Twine and grit wind round a mower's cutter spindles and ruin the lower bearing's seal. Design a guard that turns with the spindle; two a machine, 600 a year.

Datum: the underside of the spindle's 32 mm collar, heights upward. Below it the shaft is 25 mm thick, and a cutter hub with a 40 mm boss is drawn up toward the collar by a bolt with 40 kN. The guard may be clamped between them.

The fixed bearing housing is 66 mm across and starts at 4 mm. The deck's underside is at 31 mm. Bolt heads hang from it down to 25.7 mm, and reach in to 37.5 mm from the axis.

The spindle runs at 3450 rpm in wet clippings, and water must not stand in the guard.

A cup that overlaps the housing makes grit and twine climb up and over a rim before they can reach the seal. It is 75 mm across with a 3 mm wall, so it runs 1.5 mm clear of the housing. The rim stands at 22 mm, which gives 18 mm of overlap and passes 3.7 mm under the bolt heads.

The 2 mm floor is clamped between collar and hub, so the cup needs no fastener of its own. Less the chamfers, the collar bears on about 220 mm², and 40 kN makes 180 MPa there. A soft or plastic floor would creep and let the hub come loose.

Two 5 mm holes in the floor, outside the hub's boss, let water out, and they lie opposite each other for balance. At 600 a year I turn it from free-cutting steel bar, which runs true at this speed without a drawing tool.

The model, in build123d:

```python
"""Wrap cup. Turns with the cutter and overlaps the housing, so that grit and twine don't reach the lower bearing's seal.

z = 0 is the underside of the floor, 2 mm below the underside of the spindle's collar."""

import math
from build123d import *

LEAD = 0.5  # lead-in chamfer
SHAFT_D = 25
WRAP_CUP, WRAP_WALL, WRAP_FLOOR, WRAP_DRAIN = (75, 24), 3, 2, (5, 60)


def polar(radius, degrees):
    return radius * math.cos(math.radians(degrees)), radius * math.sin(math.radians(degrees))


def ring_of(diameter, count=4, start=45):
    return [polar(diameter / 2, start + k * 360 / count) for k in range(count)]


def outline(points, radius=0):
    """A closed outline, with its corners rounded."""
    if sum(a[0] * b[1] - b[0] * a[1] for a, b in zip(points, [*points[1:], points[0]])) < 0:
        points = points[::-1]
    with BuildSketch() as shape:
        Polygon(*points, align=None)
        if radius:
            fillet(shape.vertices(), radius)
    return shape.sketch


def half_section(points):
    """The half section of a turned piece, from (radius, z) points."""
    return Plane.XZ * outline(points)


def stepped(outside, inside=(), lead=LEAD):
    """A half section from steps (diameter, from z, to z), outside and inside, with the outer corners chamfered."""
    points = [p for d, a, b in outside for p in ((d / 2, a), (d / 2, b))]
    points += [p for d, a, b in inside[::-1] for p in ((d / 2, b), (d / 2, a))] or [(0, outside[-1][2]), (0, outside[0][1])]
    cut = []
    for a, b, c in zip([points[-1], *points], points, [*points[1:], points[0]]):
        before, after = Vector(*b) - Vector(*a), Vector(*c) - Vector(*b)
        if b[0] and before.cross(after).Z > 0 and min(before.length, after.length) > 2 * lead:
            cut += [tuple(Vector(*b) - before.normalized() * lead)[:2], tuple(Vector(*b) + after.normalized() * lead)[:2]]
        else:
            cut.append(b)
    return half_section(cut)


with BuildPart() as cup:
    revolve(stepped([(WRAP_CUP[0], 0, WRAP_CUP[1])], [(SHAFT_D + 0.1, 0, WRAP_FLOOR), (WRAP_CUP[0] - 2 * WRAP_WALL, WRAP_FLOOR, WRAP_CUP[1])]), Axis.Z)
    with Locations(*ring_of(WRAP_DRAIN[1], 2, 90)):
        Hole(WRAP_DRAIN[0] / 2)

result = cup.part
```
